- Carries a servo motor on its machine and holds the fixed shaft bearing.
- Datum: mounting face, distances to the rear.
- Machine: 60 mm square face, pilot 50 h7 standing 3 mm forward, four M5 screws on a 70 mm circle. Nothing else may stand proud of the face.
- Bearing: 35 mm outside, from 5.5 to 16.5. Loads: 261 N across, up to 113 N forward, 23 N rearward.
- Bearing cover: 46.8 mm disc whose rim seats at 4; three M2 screws on a 42 mm circle, at 90, 210 and 330°, entering 4 mm.
- Motor body: starts at 8.4, bore 56 mm, joint sealed to IP65. M3 threads at (17, 27) and its quarter turns; peak torque 3.82 N m.
- The winding begins at 18.5.
- 100,000 a year.

Pilot, bearing seat and rear spigot must share one axis, so they belong in one piece. At this volume I die-cast it in A380 and turn only those fits and faces.

The bearing sits in a 35.02 mm bore, which leaves room for retaining compound, against a 1.5 mm lip at 16.5. Its hub has a wall of at least 2.5 mm and ends at 18, short of the winding. A cored ring between hub and spigot leaves a 3 mm web. Three ribs stand in that ring, so the M2 holes stay blind.

The spigot is 55.97 mm across, with a groove 1.2 deep that squeezes a 1.5 mm O-ring by 0.3. The M3 heads sink into pockets 4.4 deep, 1.4 mm below the mounting face. Peak torque puts only 3.82 / 0.0319 / 4 = 30 N on each screw. The face, pockets and bolt holes are chamfered 0.3.

The model, in FreeCAD:

```python
"""Front flange."""

import math

import FreeCAD as App
import Part
from FreeCAD import Vector

FRAME = 60
FLAT = 40  # width of a side between two channels
RIB_R = 3
ROOT_R = 1.5
TIE = (17, 27)  # M3 screws into the motor body, in a pinwheel
CORE_DRAFT = 3
CORE_R = 0.8
LEAD_IN = 0.4
PITCH = {2: 0.4, 2.5: 0.45, 3: 0.5, 4: 0.7}
CLEAR = {2: 2.4, 2.5: 2.9, 3: 3.4}
TAP_LEAD = 3  # pitches that a blind hole is drilled past its thread
SPIGOT_L = 4.5
SPIGOT_PLAY = 0.03
GROOVE_W = 2.1
GROOVE_DEPTH = 1.2
GROOVE_LAND = (SPIGOT_L - GROOVE_W) / 2
FRONT_BEARING = (15, 35, 11, 21.4)  # 6202, fixed
BOND_PLAY = 0.02  # for retaining compound round the bearing's outer ring
FRONT_BEARING_AT = 5.5
FLANGE_T = 7.5
FLANGE_R = 5
FLANGE_DRAFT = 1
FLANGE_BREAK = 0.3  # chamfer round the mounting face, its pockets and its bolt holes
PILOT_D = 50
PILOT_H = 3
BOLT_CIRCLE = 70
BOLT_HOLE = 5.5
TIE_POCKET_W = 6.4
TIE_POCKET_DEPTH = 4.4
RECESS_D = 47
RECESS_DEPTH = 4
FLANGE_WEB_AT = 7  # back of the web round the bearing's hub
FLANGE_HUB_D = 40
FLANGE_HUB_AT = 18
FLANGE_LIP_D = 30  # shoulder behind the outer ring
FLANGE_RIM_D = 50  # inside of the spigot
FLANGE_RIB_W = 5
FLANGE_RIB_AT = 12
CAP_CIRCLE = 42
CAP_SCREW_ANGLES = (90, 210, 330)
CAP_THREAD = 5
HOUSING_AT = 8.4
COVER_DRAFT = 1.5
STATOR_D = 56

ORIGIN = Vector(0, 0, 0)
X_AXIS = Vector(1, 0, 0)
Z_AXIS = Vector(0, 0, 1)


def slope(degrees):
    return math.tan(math.radians(degrees))


def polar(radius, angle):
    return radius * math.cos(math.radians(angle)), radius * math.sin(math.radians(angle))


def pinwheel(place):
    x, y = place
    return [(x, y), (-y, x), (-x, -y), (y, -x)]


def tap_drill(size, thread, lead=TAP_LEAD):
    """Diameter and depth of the hole for a thread of that size and depth."""
    return size - PITCH[size], thread + lead * PITCH[size]


def turned(points):
    """A round piece, from the (radius, z) points of half its section."""
    corners = [Vector(radius, 0, z) for radius, z in points]
    half = Part.Face(Part.makePolygon(corners + corners[:1]))
    return half.revolve(ORIGIN, Z_AXIS, 360)


def tapped_hole(size, thread, lead=TAP_LEAD):
    """A blind tapped hole, from z = 0 downward."""
    drill, depth = tap_drill(size, thread, lead)
    return turned([(0, 0), (size / 2, 0), (size / 2, -thread), (drill / 2, -thread), (drill / 2, -depth), (0, -depth - drill / 2 * slope(20))])


def through_hole(diameter, place):
    return Part.makeCylinder(diameter / 2, PILOT_H + FLANGE_HUB_AT, Vector(*place, -PILOT_H))


def spigot(bore, foot, way):
    """Outside of a spigot for that bore, from its foot to its chamfered end, with the O-ring's groove."""
    r, floor = (bore - SPIGOT_PLAY) / 2, bore / 2 - GROOVE_DEPTH
    steps = [(r, 0), (r, GROOVE_LAND), (floor, GROOVE_LAND), (floor, GROOVE_LAND + GROOVE_W), (r, GROOVE_LAND + GROOVE_W), (r, SPIGOT_L - LEAD_IN), (r - LEAD_IN, SPIGOT_L)]
    return [(radius, foot + way * z) for radius, z in steps]


def body_block(z, height):
    """The motor body's section: a square with a channel down each corner, which clears the M5 screws."""
    half, flat = FRAME / 2, FLAT / 2
    root = (half**2 - flat**2) ** 0.5
    edges = []
    ends = zip(pinwheel((flat, root)), pinwheel((flat, half)), pinwheel((-flat, half)), pinwheel((-flat, root)), pinwheel(polar(half, 135)), pinwheel((-root, flat)))
    for points in ends:
        *side, middle, next_root = [Vector(x, y, z) for x, y in points]
        edges += Part.makePolygon(side).Edges
        edges.append(Part.Arc(side[-1], middle, next_root).toShape())
    block = Part.Face(Part.Wire(edges)).extrude(Vector(0, 0, height))

    def uprights(shape, low, high):
        return [e for e in shape.Edges if e.BoundBox.ZLength > height / 2 and low < math.hypot(e.CenterOfMass.x, e.CenterOfMass.y) < high]

    block = block.makeFillet(RIB_R, uprights(block, half + 1, FRAME))
    return block.makeFillet(ROOT_R, uprights(block, 0, half + 0.01))


def rounded_square(half, radius, z):
    flat = half - radius
    middle = flat + radius * math.cos(math.radians(45))
    edges = []
    for points in zip(pinwheel((half, -flat)), pinwheel((half, flat)), pinwheel((middle, middle)), pinwheel((flat, half))):
        a, b, c, d = [Vector(x, y, z) for x, y in points]
        edges += [Part.LineSegment(a, b).toShape(), Part.Arc(b, c, d).toShape()]
    return Part.Wire(edges)


def open_slot(radius, length, z):
    """Outline of a round-ended pocket that runs from its centre out along x."""
    a, b = Vector(0, radius, z), Vector(0, -radius, z)
    c, d = Vector(length, -radius, z), Vector(length, radius, z)
    return Part.Wire([Part.Arc(a, Vector(-radius, 0, z), b).toShape()] + Part.makePolygon([b, c, d, a]).Edges)


def flange_bore():
    """Inside of the flange, from the pilot's end to the hub's: recess, bearing seat and shoulder."""
    recess, seat, shoulder = RECESS_D / 2, (FRONT_BEARING[1] + BOND_PLAY) / 2, FRONT_BEARING_AT + FRONT_BEARING[2]
    return [(recess + LEAD_IN / 2, -PILOT_H), (recess, -PILOT_H + LEAD_IN / 2), (recess, RECESS_DEPTH), (seat + LEAD_IN, RECESS_DEPTH), (seat, RECESS_DEPTH + LEAD_IN),
            (seat, shoulder), (FLANGE_LIP_D / 2, shoulder), (FLANGE_LIP_D / 2, FLANGE_HUB_AT)]


def rib_outline(grow, z):
    x, dx, dy = CAP_CIRCLE / 2, FLANGE_RIB_W + grow, FLANGE_RIB_W / 2 + grow
    return Part.makePolygon([Vector(x - dx, -dy, z), Vector(x + dx, -dy, z), Vector(x + dx, dy, z), Vector(x - dx, dy, z), Vector(x - dx, -dy, z)])


def flange_hollow():
    """The cored ring between the flange's hub and its spigot."""
    lean = slope(CORE_DRAFT)
    hub, rim = FLANGE_HUB_D / 2, FLANGE_RIM_D / 2
    deep = FLANGE_HUB_AT - FLANGE_WEB_AT
    hollow = turned([(hub + deep * lean, FLANGE_WEB_AT), (rim - SPIGOT_L * lean, FLANGE_WEB_AT), (rim + (deep - SPIGOT_L) * lean, FLANGE_HUB_AT), (hub, FLANGE_HUB_AT)])
    # ribs, which take the front cover's screws
    foot = FLANGE_WEB_AT - 1
    rib = Part.makeLoft([rib_outline((FLANGE_RIB_AT - foot) * lean, foot), rib_outline(0, FLANGE_RIB_AT)], True, True)
    hollow = hollow.cut([rib.rotated(ORIGIN, Z_AXIS, angle) for angle in CAP_SCREW_ANGLES]).removeSplitter()
    return hollow.makeFillet(CORE_R, [e for e in hollow.Edges if FLANGE_WEB_AT - 1 < e.CenterOfMass.z < FLANGE_RIB_AT - 1])


def tie_pockets():
    """Pockets for the heads of the flange's screws, open to its edges."""
    r, length = TIE_POCKET_W / 2, 2 * TIE_POCKET_W
    wide = r + 2 * TIE_POCKET_DEPTH * slope(COVER_DRAFT)
    pocket = Part.makeLoft([open_slot(wide, length, -TIE_POCKET_DEPTH), open_slot(r, length, TIE_POCKET_DEPTH)], True, True)
    return [pocket.rotated(ORIGIN, Z_AXIS, 90 * (k + 1)).translated(Vector(*place, 0)) for k, place in enumerate(pinwheel(TIE))]


def mounting_face(flange):
    """The face round the pilot that bears on the machine."""
    return [f for f in flange.Faces if f.BoundBox.ZMin > -FLANGE_BREAK and f.BoundBox.ZMax < FLANGE_BREAK][0]


inset = FLANGE_T * slope(FLANGE_DRAFT)
plate = Part.makeLoft([rounded_square(FRAME / 2 - inset, FLANGE_R - inset, 0), rounded_square(FRAME / 2, FLANGE_R, FLANGE_T)], True, True)
flange = plate.fuse(body_block(FLANGE_T, HOUSING_AT - FLANGE_T)).removeSplitter()
pilot = [(0, -PILOT_H), (PILOT_D / 2 - LEAD_IN, -PILOT_H), (PILOT_D / 2, -PILOT_H + LEAD_IN), (PILOT_D / 2, 0)]
rear = [(FLANGE_RIM_D / 2 - 1, HOUSING_AT + SPIGOT_L), (FLANGE_RIM_D / 2 - 1, FLANGE_HUB_AT), (0, FLANGE_HUB_AT)]
flange = flange.fuse(turned(pilot + spigot(STATOR_D, HOUSING_AT, 1) + rear)).removeSplitter()
flange = flange.cut(flange_hollow())
flange = flange.cut(turned([(0, -PILOT_H), *flange_bore(), (0, FLANGE_HUB_AT)]))
flange = flange.cut(tie_pockets())
flange = flange.cut([through_hole(BOLT_HOLE, place) for place in pinwheel(polar(BOLT_CIRCLE / 2, 45))]).removeSplitter()
flange = flange.makeChamfer(FLANGE_BREAK, [e for e in mounting_face(flange).Edges if e.Vertexes[0].Point.Length > PILOT_D / 2 + 1])
flange = flange.cut([through_hole(CLEAR[3], place) for place in pinwheel(TIE)])
cap_hole = tapped_hole(2, CAP_THREAD).rotated(ORIGIN, X_AXIS, 180)
flange = flange.cut([cap_hole.translated(Vector(*polar(CAP_CIRCLE / 2, angle), RECESS_DEPTH)) for angle in CAP_SCREW_ANGLES])

result = flange.removeSplitter()
Part.show(result)
```
